We blow the soldering tip clean with shop air at 5 bar, and this part aims the blast. It stands in a block with an upright 6.4 mm bore, 8 mm deep, which feeds it from below.

Take the bore's floor as datum. The tip comes to rest 42 mm behind the bore's axis and 62 mm above the floor. The air should meet it from the front, about 10 degrees downwards, so that the dross flies into a hood behind. Keep the outlet at least 12 mm short of the tip, which is at up to 500 C and may drip. Flux and solder splashes land on everything here. 300 a year.

A bent tube does the whole job in one piece. A drilled block of that height would need two holes that meet, one of them about 70 mm deep, and much more metal. I take 304 stainless, 6.35 mm outside with a 0.9 mm wall, because splashes and heat would spoil plastic. Five bar strains it hardly at all: 0.5 x 4.55 / (2 x 0.9) is about 1.3 MPa.

The tube rises 56 mm, turns through 100 degrees and ends with 10 mm straight. A turn of 100 degrees from upright leaves it pointing 10 degrees below level. The outlet lies 24.8 mm behind the bore's axis and 66.8 mm up, so it is 17 mm short of the tip, and its line meets the tip at 63.7 mm, just above its end.

The bend's radius is 12.7 mm, twice the diameter. The lower 8 mm fill the bore with 0.05 mm of play, room for a compound that holds and seals. Stock tube may be 0.13 mm over size, though, and at 6.48 mm it would not enter, so polish the lower 8 mm of any such tube down to 6.35 mm.

CAD program (build123d, mm):

```python
"""Air jet."""

from build123d import *

CUT = Mode.SUBTRACT
JET_D = 6.35
JET_WALL = 0.9
JET_RISE = 56
JET_BEND = 12.7
JET_ANGLE = 100
JET_END = 10

with BuildPart() as jet:
    with BuildLine(Plane.YZ) as path:
        rise = Line((0, 0), (0, JET_RISE))
        bend = JernArc(rise @ 1, rise % 1, JET_BEND, -JET_ANGLE)
        Line(bend @ 1, bend @ 1 + (bend % 1) * JET_END)
    with BuildSketch():
        Circle(JET_D / 2)
        Circle(JET_D / 2 - JET_WALL, mode=CUT)
    sweep(path=path.wire())

result = jet.part
```
